A drone's battery lies on top of its frame and needs a tray under it. The pack is 210 mm wide, 330 mm long and 120 mm high, weighs 13.5 kg and has a stiff case.

Take the middle of the pack as datum. Two side beams run fore and aft, 25 mm wide, with their axes 152.5 mm either side. Their tops are flush with each other and fall 5.5 degrees toward the tail, and 4 mm blind rivets can go into them 145 mm ahead, at the middle and 145 mm behind. Two webbing straps, 30 × 1.5 mm, go round pack and tray 85 mm ahead and behind. The avionics deck starts 188 mm ahead.

At full thrust the pack bears down with 4 g, and the aircraft leans up to 30 degrees. Rain must run off. Mass matters more than anything else here. Build rate: 100 a year.

At 4 g the pack presses with about 530 N on a span of 280 mm between the beams. A flat sheet would sag, so I bend up a lip at the front and rear edges. The lips run from beam to beam and work as two small joists. Spread over the pack's width, the load bends them with about 23 N m. Two lips of 2 × 22 mm take that alone at 72 MPa, less than half of what 5052-H32 bears, and this alloy bends without cracking.

The lips also stop the pack from sliding as the aircraft leans. They stand 340 mm apart inside, so there are 5 mm free at each end of the pack.

The blank is laser cut from 2 mm sheet. Eighteen slots of 18 × 78 mm take out about 130 g and let rain through. What gathers at the rear lip, the lowest edge, runs out at the lip's open ends. Four slots of 5 × 34 mm beside the pack pass the straps, and six rivet holes match the beams.

CAD program (FreeCAD, mm):

```python
"""Battery tray."""

from math import radians, sin
import FreeCAD as App
import Part
from FreeCAD import Vector

BEAM_X = 152.5
BEAM_W = 25
BEAM_OUT = BEAM_X + BEAM_W / 2
SHEET_T = 2
TRAY_Y, TRAY_LIP, TRAY_RIVETS = 170, 22, (-145, 0, 145)
BATTERY = (210, 330, 120)
STRAP_Y, STRAP_W, STRAP_T = 85, 30, 1.5
RIVET_HOLE = 4.1


def angle_section(t, x, high):
    """Section of a bend of one thickness' radius, whose flange stands at x to x + t on a web that ends at x - 2 t."""
    def at(y, z):
        return Vector(0, y, z)

    cy, cz = x - t, 2 * t  # centre of the bend
    k = sin(radians(45))
    outer = Part.Arc(at(cy, 0), at(cy + 2 * t * k, cz - 2 * t * k), at(x + t, cz))
    inner = Part.Arc(at(x, cz), at(cy + t * k, cz - t * k), at(cy, t))
    edges = [
        Part.LineSegment(at(x - 2 * t, 0), at(cy, 0)).toShape(),
        outer.toShape(),
        Part.LineSegment(at(x + t, cz), at(x + t, high)).toShape(),
        Part.LineSegment(at(x + t, high), at(x, high)).toShape(),
        Part.LineSegment(at(x, high), at(x, cz)).toShape(),
        inner.toShape(),
        Part.LineSegment(at(cy, t), at(x - 2 * t, t)).toShape(),
        Part.LineSegment(at(x - 2 * t, t), at(x - 2 * t, 0)).toShape(),
    ]
    return Part.Face(Part.Wire(edges))


def strap_slot(width, length, radius):
    box = Part.makeBox(width, length, 3 * SHEET_T, Vector(-width / 2, -length / 2, -SHEET_T))
    upright = [e for e in box.Edges if e.BoundBox.ZLength > SHEET_T]
    return box.makeFillet(radius, upright)


def long_slot(length, width):
    """A slot along y, with round ends."""
    r, y, z = width / 2, (length - width) / 2, -SHEET_T
    edges = [
        Part.LineSegment(Vector(r, -y, z), Vector(r, y, z)).toShape(),
        Part.Arc(Vector(r, y, z), Vector(0, y + r, z), Vector(-r, y, z)).toShape(),
        Part.LineSegment(Vector(-r, y, z), Vector(-r, -y, z)).toShape(),
        Part.Arc(Vector(-r, -y, z), Vector(0, -y - r, z), Vector(r, -y, z)).toShape(),
    ]
    return Part.Face(Part.Wire(edges)).extrude(Vector(0, 0, 3 * SHEET_T))


def tray_flat(half_length):
    flat = Part.makeBox(2 * BEAM_OUT, 2 * half_length, SHEET_T, Vector(-BEAM_OUT, -half_length, 0))
    strap = strap_slot(5, STRAP_W + 4, 2)
    slot = long_slot(78, 18)
    holes = [strap.translated(Vector(s * (BATTERY[0] + STRAP_T) / 2, y, 0))
             for s in (1, -1) for y in (-STRAP_Y, STRAP_Y)]
    holes += [slot.translated(Vector(30 * (i - 2.5), 104 * (j - 1), 0))
              for i in range(6) for j in range(3)]
    holes += [Part.makeCylinder(RIVET_HOLE / 2, 3 * SHEET_T, Vector(s * BEAM_X, y, -SHEET_T))
              for s in (1, -1) for y in TRAY_RIVETS]
    return flat.cut(holes)


tray = tray_flat(TRAY_Y - 2 * SHEET_T)
lip = angle_section(SHEET_T, TRAY_Y, TRAY_LIP).extrude(Vector(2 * BEAM_OUT, 0, 0))
lip.translate(Vector(-BEAM_OUT, 0, 0))
tray = tray.fuse([lip, lip.rotated(Vector(0, 0, 0), Vector(0, 0, 1), 180)]).removeSplitter()

result = tray
Part.show(result)
```
